Where a piston rod leaves its air cylinder, one part closes the bore, guides the rod and houses the seals. Two per cylinder, 40,000 a year, at low cost.

Measured inward from the face behind its retaining ring:
- The seat is 12.005 mm in diameter and ends in a step at 23.9 mm; beyond it the bore is 11 mm.
- The piston's cushion, 8.4 mm across, must stop at 25.2 mm. Air holes start at 25.6 mm and must stay open.
- The rod is 5.96 mm, chromed.
- Stock seals: a rod seal with wiper, 6 x 9 x 2.8 mm, and O-rings 10 x 1 mm.

Loads: about 30 N sideways from the rod at the bearing's front; 1.05 MPa proof pressure from inside. The air carries no oil, and the part is greased only once. Play lets the tool turn, so keep it small.

At 30 N the bearing hardly needs a bearing metal. I turn the cover from 6061-T6 and hard anodise it, so the chromed rod runs on the coat and no bush has to be bought and pressed in.

The bore is cut to 6.03 mm and closes to 6.005 mm, for 0.045 mm of play. It runs nearly the full length behind the seal, about 20 mm, broken by a 3.15 mm groove that stores the grease. Seal housing, bearing and outside are turned in one chucking, so they share an axis.

The body is 23.7 mm long, 0.2 mm less than its space, so the ring always fits. An 8.4 mm nose adds 1.5 mm to put the stop at 25.2 mm, just short of the air holes.

Two O-rings, near the ends, seal the seat and keep the cover centred. Their 10.4 mm grooves squeeze the 1 mm cord by about a fifth. Lead-ins at the mouths protect seal and rod.

CAD program (FreeCAD, mm):

```python
"""Rod cover. The slide bearing; z = 0 is the face behind the retaining ring."""

from math import radians, tan

import FreeCAD as App
import Part
from FreeCAD import Vector

BREAK = 0.2
LEAD_ANGLE = 30
OVERSIZE = 0.03  # bores are cut so much over: 25 um of hard anodising closes them by 0.025
SEAT_D = 12 + OVERSIZE
FRONT_SEAT = 27
FRONT_CLIP = 2.5
CLIP_T = 0.6
COVER_D, COVER_FLOAT = SEAT_D - 0.09, 0.2  # 0.04 of play when coated
COVER_X = FRONT_CLIP + CLIP_T
COVER_L, NOSE_D, NOSE_L = FRONT_SEAT - COVER_X - COVER_FLOAT, 8.4, 1.5
BEARING_D, WIPER_D = 6 + OVERSIZE, 7.4
GLAND_AT, GLAND_D, GLAND_W = 1, 9, 3.15
GREASE_AT, GREASE_D, GREASE_W = 12, 6.8, GLAND_W  # holds the bearing's grease for life
ORING_GROOVE_D = 10.4
ORING_GROOVE_W = 1.5
ORING_ATS = (6, COVER_L - 3)  # one near each end keeps the rod cover centred


def lead(step):
    """Length of a lead-in cone that widens by step a side."""
    return step / tan(radians(LEAD_ANGLE))


def turned(*outline):
    """Revolves an outline of (diameter, z) about z."""
    points = [Vector(d / 2, 0, z) for d, z in outline]
    section = Part.Face(Part.makePolygon(points + points[:1]))
    return section.revolve(Vector(0, 0, 0), Vector(0, 0, 1), 360)


def groove(outer, inner, start, width):
    return turned((inner, start), (outer, start), (outer, start + width), (inner, start + width))


def lead_in(d, step, z, out):
    """The cone at a bore's mouth that protects the seal or the rod."""
    return Part.makeCone(d / 2 + step, d / 2, lead(step), Vector(0, 0, z), Vector(0, 0, -out))


cover = turned(
    (BEARING_D, 0),
    (COVER_D - 2 * BREAK, 0),
    (COVER_D, BREAK),
    (COVER_D, COVER_L - BREAK),
    (COVER_D - 2 * BREAK, COVER_L),
    (NOSE_D, COVER_L),
    (NOSE_D, COVER_L + NOSE_L),
    (BEARING_D, COVER_L + NOSE_L),
)
cover = cover.cut(Part.makeCylinder(WIPER_D / 2, GLAND_AT))
cover = cover.cut(groove(GLAND_D, BEARING_D, GLAND_AT, GLAND_W))
cover = cover.cut(groove(GREASE_D, BEARING_D, GREASE_AT, GREASE_W))
for d, z, out in ((WIPER_D, 0, -1), (BEARING_D, GLAND_AT + GLAND_W, -1), (BEARING_D, COVER_L + NOSE_L, 1)):
    cover = cover.cut(lead_in(d, BREAK, z, out))
for at in ORING_ATS:
    cover = cover.cut(groove(SEAT_D, ORING_GROOVE_D, at - ORING_GROOVE_W / 2, ORING_GROOVE_W))

result = cover.removeSplitter()
Part.show(result)
```
